Four of these hold the upper deck of a liquid dispenser above its base plate. The deck carries the dispensing head, which has to stay in line with a stage on the base.

- The base's top and the deck's underside are 161.5 mm apart and parallel.
- Each plate has a 6.6 mm hole on the part's axis, counterbored from the far side to leave 4 mm of metal.
- A circle of 30 mm diameter is free round the axis.
- Even if the deck carried the machine's full 40 kg, each part would bear only 98 N.
- A drawer drive on the deck pushes it sideways with 15 N in normal running. The sway should stay near the drives' resolution of 0.002 mm.
- Indoor laboratory use, with occasional splashes of water and ethanol.
- Yearly need: 800.

Sway decides the diameter here, since 98 N along the axis is nothing for a bar this short. With their ends held square by the plates, four 20 mm aluminium pillars move 15 x 161.5³ / (48 x 69,000 x 7,854) = 0.0024 mm under the drawer's push. That is about one step of the drives.

The part is 20 mm 6061 bar, sawn and faced to 161.5 mm. The bar's own surface stays as the outside, so the lathe only works on the ends. All four must be equally long and square, or the deck would be twisted as it is screwed down.

Each end has a blind M6 thread 14 mm deep. An M6 x 16 screw with 4 mm under its head goes in 12 mm, twice its diameter, and doesn't reach the bottom. A 0.5 mm chamfer takes the burr off each rim so that the face seats flat. The pillars are anodised against splashes.

The model, in FreeCAD:

```python
"""Pillar."""

import FreeCAD as App
import Part
from FreeCAD import Vector

WALL = 2
SHELL_Z = 7.5
BASE_T = 10
DECK_Z = 181
BASE_Z = SHELL_Z + WALL
BASE_TOP = BASE_Z + BASE_T
PILLAR_D, PILLAR_L, PILLAR_THREAD = 20, DECK_Z - BASE_TOP, 14
THREAD_PITCH = {2: 0.4, 3: 0.5, 4: 0.7, 5: 0.8, 6: 1, 9.73: 0.907}  # metric coarse and G1/8
FLIP = App.Placement(Vector(0, 0, 0), App.Rotation(Vector(1, 0, 0), 180))


def rod(d, start, end):
    return Part.makeCylinder(d / 2, end - start, Vector(0, 0, start))


def tapped(d, depth):
    """A blind thread with its core hole, down from z = 0."""
    core = rod(round(d - THREAD_PITCH[d], 1), -depth - 2 * THREAD_PITCH[d], 0)
    return rod(d, -depth, 0).fuse(core).removeSplitter()


def each(places, shape):
    return [shape.transformed(place.toMatrix()) for place in places]


pillar = rod(PILLAR_D, 0, PILLAR_L)
pillar = pillar.makeChamfer(0.5, [e for e in pillar.Edges if isinstance(e.Curve, Part.Circle)])
top = App.Placement(Vector(0, 0, PILLAR_L), App.Rotation())
pillar = pillar.cut(each([FLIP, top], tapped(6, PILLAR_THREAD)))

result = pillar
Part.show(result)
```
